- Front of a lifting carriage. It carries a head that slides up and down on it, and passes the head's hoses and cables through.
- Datum: the lower edge at mid-width. The carriage is 735 mm tall.
- Two 12 mm side plates join from behind, their outer faces 418 mm apart.
- Four guide blocks, 44 mm wide and 77 mm long, at 140 mm either side and 440 and 680 mm up. Each has four M5 threads, 6 mm deep, at 32 x 36 mm. All must lie in one plane and in line.
- Two lifting cylinders push down on lugs at 235 mm either side, 305 mm up, with 3.3 kN each, 63 mm in front of the blocks' plane.
- A module behind has two M5 screws, 68 mm either side, 80 mm up.
- The loaded head tips forward on the blocks with 1.0 kNm.
- 30 a year.

The blocks decide this part. 1.0 kNm over their 240 mm spacing is 4.2 kN, or 2.1 kN a block, and they run freely only on one true plane. A plate can't keep that through welding.

So I laser-cut S355 at 15 mm, weld the carriage, and then mill two upright seats 3 mm deep. Each has a shoulder on its inner side for the blocks to be pushed against, and 2 mm of spare width outside. The 12 mm left suits M5 x 18 screws with a washer: 5 mm reaches into the block's 6 mm thread. Four 6.6 mm holes near the corners hold the carriage on the mill.

The plate is 440 mm wide. Two ears widen it to 534 mm only where the cylinders' lugs are welded. A window of 190 x 520 mm between the seats passes hoses and cables and saves weight; its 40 mm corners avoid sharp notches.

CAD program (CadQuery, mm):

```python
"""Carriage face. y runs up, and the brief's datum, the lower edge, lies at y = 740; z runs forward from the back face."""

import math
import cadquery as cq

GUIDE_20 = {"block_w": 44, "across": 32, "along": 36}  # HGH20CA block
CLEAR = {3: 3.4, 4: 4.5, 5: 5.5, 6: 6.6, 8: 9, 10: 11, 12: 13.5}
CARRIAGE_Z = 740
CARRIAGE_TOP = 1475
FACE_T = 12
FACE_HALF = 220
BLOCK_SEAT = 3
SEAT_ROOM = 2
IO_Z = 820
IO_HOLES = [(-68, 0), (68, 0)]
FINE_X = 235
FINE_BASE_Z = 1045
FINE_RAIL_X = 140
FINE_BLOCK_ZS = (1180, 1420)
SIDES = (1, -1)


def moved(spots, by):
    return [(x + by[0], y + by[1]) for x, y in spots]


def grid(dx, dy, about=(0, 0)):
    return moved([(x * dx / 2, y * dy / 2) for x in (-1, 1) for y in (-1, 1)], about)


def block(x0, x1, y0, y1, z0, z1):
    return cq.Workplane("XY", origin=((x0 + x1) / 2, (y0 + y1) / 2, (z0 + z1) / 2)).box(abs(x1 - x0), abs(y1 - y0), abs(z1 - z0))


FINE_BLOCK_SPOTS = [p for s in SIDES for z in FINE_BLOCK_ZS for p in grid(GUIDE_20["across"], GUIDE_20["along"], (s * FINE_RAIL_X, z))]
IO_SPOTS, FACE_FIXINGS = moved(IO_HOLES, (0, IO_Z)), grid(360, 660, (0, 1110))  # the last hold it on the mill


def seat(middle, width):
    """The two sides of a milled seat; what lies in it is pushed against the side toward the piece's middle."""
    return middle - math.copysign(width / 2, middle), middle + math.copysign(width / 2 + SEAT_ROOM, middle)


BLOCK_SEATS = [seat(s * FINE_RAIL_X, GUIDE_20["block_w"]) for s in SIDES]

THICK = FACE_T + BLOCK_SEAT
ears = block(-FINE_X - 32, FINE_X + 32, FINE_BASE_Z - 50, FINE_BASE_Z + 50, 0, THICK).edges("|Z").fillet(12)  # ears for the fine lift's cylinders
window = block(-95, 95, 900, 1420, 0, THICK).edges("|Z").fillet(40)

piece = (
    block(-FACE_HALF, FACE_HALF, CARRIAGE_Z, CARRIAGE_TOP, 0, THICK)
    .union(ears)
    .cut(window)
    .faces(">Z")
    .workplane(origin=(0, 0, 0))
    .pushPoints(FINE_BLOCK_SPOTS)
    .hole(CLEAR[5])
    .pushPoints(IO_SPOTS)
    .hole(5)
    .pushPoints(FACE_FIXINGS)
    .hole(CLEAR[6])
)
for sides in BLOCK_SEATS:
    piece = piece.cut(block(*sides, CARRIAGE_Z, CARRIAGE_TOP, FACE_T, THICK))

result = piece
```
